A belt idler in a soldering robot stands on a 5 mm aluminium floor and is shifted along a slot 5.5 mm wide to tension the belt, then locked by an M5 screw that runs down through its bearings and the slot into a carrier below. Design the piece between floor and idler: it holds the lower 685 bearing (5 mm bore, inner ring 6.9 mm outside) 6.5 mm above the floor, while the bearing's outer ring and a 24 mm idler flange turn at that same height. The screw clamps with about 3 kN, and the belt pulls 70 N sideways, 15.5 mm above the floor. Yearly need: 800.

The screw's whole clamping force passes through the small ring under the bearing. That ring is 6.8 mm outside, just less than the inner ring, and 5.1 mm inside for the M5 screw. Its area is 15.9 mm², so 3 kN gives 189 MPa. Aluminium would have little left at that, so it is steel C45.

Below, the foot widens to 12 mm. It bridges the 5.5 mm slot and bears on 3.25 mm of floor at either side. The belt pulls along the slot and tips the foot with 70 N × 15.5 mm = 1.1 N m. Both strips of floor reach over 5 mm from the axis that way, so the screw's 3 kN holds against 15 N m and the foot stays flat. This wide part is 5 mm high and the narrow shoulder above it 1.5 mm, which is the clearance under the turning flange and outer ring.

Everything is round about one axis, so it is turned and drilled from bar. Blackening protects it from rust.

CAD program (FreeCAD, mm):

```python
"""Idler foot."""

import FreeCAD as App
import Part
from FreeCAD import Vector

FLOOR_Z = -29
IDLER_Z = -22.5
AXLE_HOLE = 5.1
AXLE_FOOT_D = 12
AXLE_FOOT_H = 5
AXLE_SHOULDER_D = 6.8

seat = IDLER_Z - FLOOR_Z
foot = Part.makeCylinder(AXLE_FOOT_D / 2, AXLE_FOOT_H)
shoulder = Part.makeCylinder(AXLE_SHOULDER_D / 2, seat)
hole = Part.makeCylinder(AXLE_HOLE / 2, seat + 2, Vector(0, 0, -1))

result = foot.fuse(shoulder).cut(hole).removeSplitter()
Part.show(result)
```
